Inside a foam-filled freezer door, this part anchors one of the handle's two housings. Positions are from the door's left side, at the housing's mid-height.

- It lies against the back of the door's 0.6 mm steel face, and foam is poured round it. Nobody can reach it afterwards.
- The corner between face and side is curved inside up to 2.1 mm from the door's side.
- The housing is held by two M4 screws from the front, 26 mm in, 12.4 mm above and below the middle. They reach 4.6 mm behind the back of the face.
- The screws go in after foaming. A taped cap behind each hole keeps the foam out of the thread and leaves room for the screw's tip. The caps end 7.6 mm behind the back of the face.
- With the handle at its stop, the user pulls with up to 150 N, 44 mm in. The housing then tips about the door's edge, and the screws together take 150 x 44 / 26 = 254 N.
- Spread this load so that the foam sees less than 0.1 MPa on average.
- Take up no more than 8 mm of the foam's depth.
- Yearly need: 6,000.

Screws in a 0.6 mm face would have less than one turn of thread, and a loose nut could not be held once the door is foamed. The thread therefore sits in a steel plate that the foam locks in place.

S235 sheet, laser-cut and zinc plated, is enough for a flat part with two tapped holes. At 4 mm thick it gives each M4 screw 4 / 0.7 = 5.7 turns, and the screw's tip still comes through by 0.6 mm.

The plate is 60 mm square, so the pull on the foam averages 254 N / 3,600 mm² = 0.07 MPa. A 40 mm square would give 0.16 MPa, over the limit. Hauling on a locked door loads the screws more, and is still to be tested.

It starts 3 mm from the door's side. That clears the curved corner by 0.9 mm, so the plate lies flat on the face. The holes are 23 mm from that edge, which puts more of the plate toward the door's middle. Its corners are rounded to 3 mm.

The part in CadQuery (millimetres):

```python
"""Handle plate."""

import cadquery as cq

SIDES = (-1, 1)
SKIN = 0.6
FOOT_SCREWS = [(26, 12.4 * s) for s in SIDES]  # x, z
HANDLE_PLATE_T = 4

plate = (
    cq.Workplane("XZ", origin=(0, SKIN, 0))
    .moveTo(33, 0)
    .rect(60, 60)
    .extrude(-HANDLE_PLATE_T)
    .edges("|Y")
    .fillet(3)
    .copyWorkplane(cq.Workplane("XZ"))
    .pushPoints(FOOT_SCREWS)
    .hole(4)  # M4
)

result = plate
```
